- Tells a slot sensor that a cam shaft has reached its dwell, so that the motor can stop.
- Datum: the shaft's axis and the top face of its gear. Angles run anticlockwise from above, with the shaft standing at mid-dwell.
- The shaft turns clockwise at 198°/s. The dwell lasts 75° either side of the middle.
- The signal must begin inside the dwell with at least 80° left, and still be on at mid-dwell.
- Sensor: beam near 234°; slot 5 mm high, centred 0.5 above the gear; prong tips at radius 43, slot closed at about 50.
- It is clamped between gear and column by four M3 screws on radius 25.7, at 40° and every 90°. A 34.97 mm pilot passes through.
- The motor's pinion stands 54 mm from the axis. Its teeth end 0.5 mm below the gear's top face. Its neck is 12 across from there up to 2 mm above the gear, with an 18 mm hub above.
- Sixty a year.

The flag must be thin, flat and part of a clamped joint. Laser-cut 304 sheet, 1 mm thick, does this bare, with no coating to settle under the screws.

A tab from 210° to 250° reaches radius 47. That is 4 mm into the sensor's slot, yet 1 mm clear of the pinion's neck at 54 − 6 = 48. The rest of the disc has radius 37.5 and passes well inside the prongs.

With clockwise rotation, the tab's 210° edge meets the beam 24° before mid-dwell. That leaves 75 + 24 = 99°, or 0.5 s, to stop the motor. The tab still covers the beam until 16° past the middle.

The 35.3 mm bore slips over the pilot, and four 3.4 mm holes take the screws. Three curved slots lie on radius 33.

The part in build123d (millimetres):

```python
"""Dwell flag. The origin is on the shaft's axis, 37 below the top face of the gear."""

from collections import namedtuple
from math import cos, radians, sin
from build123d import *

UP = (0, 0, 1)
DOWN = (0, 0, -1)
RIGHT = (1, 0, 0)
BACK = (0, 1, 0)
CUT = Mode.SUBTRACT


def polar(radius, angle, *height):
    return (radius * cos(radians(angle)), radius * sin(radians(angle)), *height)


def circle_of(count, radius, first, height):
    return [polar(radius, first + 360 * k / count, height) for k in range(count)]


Screws = namedtuple("Screws", "standard d length way seats sunk washer split", defaults=[0, False, 0])
CAP = "ISO4762"
FLAT = "ISO10642"
CLEARANCE = {2: 2.4, 2.5: 2.9, 3: 3.4, 4: 4.5, 5: 5.5, 6: 6.6}
COUNTERBORE = {2.5: 5, 3: 6.5, 4: 8, 5: 9.5, 6: 11}
BEARINGS = {"686": (6, 8.2, 13, 5), "6003": (17, 22.8, 35, 10), "6805": (25, 28.8, 37, 7), "6902": (15, 19.2, 28, 7), "6903": (17, 21.2, 30, 7),
            "thin": (114.3, 118.7, 127, 6.35)}  # bore, inner ring, outside, width
GEAR_Z = (29, 37)
COLUMN_Z = (38, 107)
COLUMN_FLANGE_TOP = 46.5
COLUMN_SCREWS = Screws(CAP, 3, 25, DOWN, circle_of(4, 25.7, 40, COLUMN_FLANGE_TOP))
DWELL_DISC, DWELL_TAB, DWELL_TAB_ANGLES = 75, 47, (210, 250)
DWELL_SLOTS, DWELL_SLOT_RADIUS, DWELL_SLOT_SPAN, DWELL_SLOT_WIDE = (-28, 0, 28), 33, 14, 3.5


def outline(corners):
    """A polygon; a third number rounds that corner."""
    with BuildSketch() as sketch:
        with BuildLine():
            Polyline([c[:2] for c in corners], close=True)
        make_face()
        for x, y, radius in (c for c in corners if len(c) == 3):
            fillet(sketch.vertices().sort_by_distance((x, y, 0))[0], radius)
    return sketch.sketch


def prism(shape, span, axis="z", mode=Mode.ADD):
    """Extrudes corners or a sketch, drawn in (x, y), (x, z) or (y, z), over a span of the third axis."""
    plane, way = {"z": (Plane.XY, UP), "y": (Plane.XZ, BACK), "x": (Plane.YZ, RIGHT)}[axis]
    sketch = outline(shape) if isinstance(shape, list) else shape
    extrude(Pos(Vector(way) * span[0]) * (plane * sketch), span[1] - span[0], dir=way, mode=mode)


def rounds(starts, way, d, length, mode=Mode.ADD):
    with Locations(*[Plane(start, z_dir=way) for start in starts]):
        Cylinder(d / 2, length, align=(Align.CENTER, Align.CENTER, Align.MIN), mode=mode)


def drill(starts, way, d, depth):
    rounds(starts, way, d, depth, CUT)


def disc(d, zs, at=(0, 0), mode=Mode.ADD):
    rounds([(*at, zs[0])], UP, d, zs[1] - zs[0], mode)


def bore(d, zs, at=(0, 0)):
    disc(d, zs, at, CUT)


def sector(radii, angles):
    with BuildSketch() as sketch:
        with BuildLine():
            arcs = [CenterArc((0, 0), r, angles[0], angles[1] - angles[0]) for r in radii]
            for end in (0, 1):
                Line(arcs[0] @ end, arcs[1] @ end)
        make_face()
    return sketch.sketch


def arc_slot(points, width):
    with BuildSketch() as sketch:
        SlotArc(Edge.make_three_point_arc(*points), width)
    return sketch.sketch


def clear(*sets):
    """Clearance holes, with their counterbores or countersinks."""
    for s in sets:
        drill(s.seats, s.way, CLEARANCE[s.d], s.length)
        if s.sunk:
            drill(s.seats, -Vector(s.way), COUNTERBORE[s.d], s.sunk)
        if s.standard == FLAT:
            with Locations(*[Plane(seat, z_dir=s.way) for seat in s.seats]):
                Cone(1.12 * s.d, s.d / 2, 0.62 * s.d, align=(Align.CENTER, Align.CENTER, Align.MIN), mode=CUT)


zs = (GEAR_Z[1], COLUMN_Z[0])
with BuildPart() as p:
    disc(DWELL_DISC, zs)
    prism(sector((DWELL_SLOT_RADIUS, DWELL_TAB), DWELL_TAB_ANGLES), zs)
    bore(BEARINGS["6003"][2] + 0.3, zs)
    for angle in DWELL_SLOTS:
        prism(arc_slot([polar(DWELL_SLOT_RADIUS, angle + side * DWELL_SLOT_SPAN / 2) for side in (-1, 0, 1)], DWELL_SLOT_WIDE), zs, mode=CUT)
    clear(COLUMN_SCREWS)

result = p.part
```
